Inside a drill chuck's sleeve, three jaws slide along a cone. This part carries them round, keeps them upright and spreads them as they are pulled back.

Zero is the hood's front face; distances run backward.
- Hood: inner cone 22 mm across at zero, 20 degrees a side.
- Shell: front face at 42 mm with a 38 mm bore. Its wall has a notch 4.2 mm wide and 6.5 mm long, midway between two jaws, which must turn this part with up to 13 N m.
- Body: 25.9 mm nose from 42.5 mm, flange face at 51.5 mm. A 13 kN blow on the hood must pass through this part to that flange, yet the two run clear in normal use.
- Screw head: 25.9 mm across, tapered at 20 degrees over its front 4 mm. Its front moves from 32.5 to 10.4 mm.
- Jaws: three at 120 degrees, with a 6.95 mm web and lips 9.5 mm wide and 2.2 mm deep along the cone. They slide in from the side.
- Shanks to 16 mm pass through.
- 8,000 a year.

The slots wear and set how upright the jaws stand, so they need hard ground faces. The part is turned from 42CrMo4, milled, hardened to about 45 HRC and ground.

Its outside follows the hood's cone with a 0.03 mm gap. A 37.98 mm spigot centres it in the shell. The rear end stops at 51.3 mm, 0.2 mm from the flange, so it runs free but lands there under a blow.

Three slots, 7 mm wide, follow the cone's angle. Ledges 2.25 mm deep lie under the jaws' lips. As the jaws are drawn back, the ledges lift them outward, so no springs are needed. The slots stop between 40 and 43 mm, and the closed ring behind them ties the three segments together.

The front bore is 17 mm for a 16 mm shank. The rear bore is 26 mm and tapers at its front like the screw's head, which leaves metal under the ledges. A blind 4 mm hole takes a spring pin that reaches into the notch.

CAD program (CadQuery, mm):

```python
"""Jaw guide."""

from math import radians, tan
import cadquery as cq

EDGE, LEAD_IN = 0.3, 0.6  # broken edges; chamfers that lead a fit or a thread in
FINE = 0.02
MOUTH_D = 22
CONE = 20  # degrees a side
SLOPE = tan(radians(CONE))
THREAD_Z = 42
DRILL_POINT = 118
RELIEF_R = 0.5
SHELL_BORE = 38
FLANGE_Z = 51.5
HEAD_BORE = 26
HEAD_TAPER = 4
GUIDE_Z, GUIDE_BORE = 0.4, 17
GUIDE_D, CONE_GAP = 41, 0.03  # lies between the hood's cone and the shell's face, and turns with both
END_PLAY = 0.2  # to the body's flange, greased, which takes the blow on the hood that seats the chuck on its arbor
SPIGOT_D, GUIDE_END = SHELL_BORE - FINE, FLANGE_Z - END_PLAY
FLOOR_Z = 9.5
SLOT_W, SLOT_L, SLOT_DEPTH, SLOT_CORNER = 7, 41, 14.5, 3  # measured along and square to the cone
TRACK_W, TRACK_DEPTH = 10, 2.25  # ground ledges under the jaws' lips, which keep the jaws from rocking
PIN_D = 4
PIN_L = 6
PIN_Z, PIN_R = 46, 15  # driven to the bottom of a blind hole
JAW_ANGLES = (60, 180, 300)


def cone_r(z):
    """Radius of the hood's inner cone."""
    return MOUTH_D / 2 + z * SLOPE


def cone_z(r):
    return (r - MOUTH_D / 2) / SLOPE


def incline(r):
    """Plane at the cone's angle through radius r at z = 0: its x runs back along the cone, its z points into it."""
    return cq.Plane(origin=(r, 0, 0), xDir=(SLOPE, 0, 1), normal=(-1, 0, SLOPE))


guide = (
    cq.Workplane("XZ")
    .moveTo(GUIDE_BORE / 2 + EDGE, GUIDE_Z)
    .lineTo(cone_r(GUIDE_Z) - CONE_GAP, GUIDE_Z)
    .lineTo(GUIDE_D / 2, cone_z(GUIDE_D / 2 + CONE_GAP))
    .lineTo(GUIDE_D / 2, THREAD_Z - EDGE)
    .lineTo(GUIDE_D / 2 - EDGE, THREAD_Z)
    .lineTo(SPIGOT_D / 2 + RELIEF_R, THREAD_Z)
    .tangentArcPoint((-RELIEF_R, RELIEF_R))
    .lineTo(SPIGOT_D / 2, GUIDE_END - LEAD_IN)
    .lineTo(SPIGOT_D / 2 - LEAD_IN, GUIDE_END)
    .lineTo(HEAD_BORE / 2 + LEAD_IN, GUIDE_END)
    .lineTo(HEAD_BORE / 2, GUIDE_END - LEAD_IN)
    .lineTo(HEAD_BORE / 2, FLOOR_Z + HEAD_TAPER)
    .lineTo(HEAD_BORE / 2 - HEAD_TAPER * SLOPE, FLOOR_Z)
    .lineTo(GUIDE_BORE / 2, FLOOR_Z)
    .lineTo(GUIDE_BORE / 2, GUIDE_Z + EDGE)
    .close()
    .revolve(360, (0, 0, 0), (0, 1, 0))
)

cutters = []
for width, depth in (SLOT_W, SLOT_DEPTH), (TRACK_W, TRACK_DEPTH):
    outline = cq.Sketch().rect(2 * SLOT_L, width).vertices().fillet(SLOT_CORNER)
    cutters.append(cq.Workplane(incline(MOUTH_D / 2)).placeSketch(outline).extrude(depth))
cutters.append(  # breaks the ledges' edges
    cq.Workplane(incline(MOUTH_D / 2))
    .workplane(offset=TRACK_DEPTH)
    .rect(2 * SLOT_L, SLOT_W + 2 * EDGE)
    .extrude(2 * EDGE, taper=45)
)
for angle in JAW_ANGLES:
    for cutter in cutters:
        guide = guide.cut(cutter.rotate((0, 0, 0), (0, 0, 1), angle))

# The pin hole's full diameter ends at PIN_R, and the drill's point lies beyond
pin_hole = (
    cq.Workplane("XZ")
    .polyline([
        (PIN_R - PIN_D / 2 / tan(radians(DRILL_POINT / 2)), PIN_Z),
        (PIN_R, PIN_Z + PIN_D / 2),
        (PIN_R + PIN_L, PIN_Z + PIN_D / 2),
        (PIN_R + PIN_L, PIN_Z),
    ])
    .close()
    .revolve(360, (0, PIN_Z, 0), (1, PIN_Z, 0))
)

result = guide.cut(pin_hole)
```
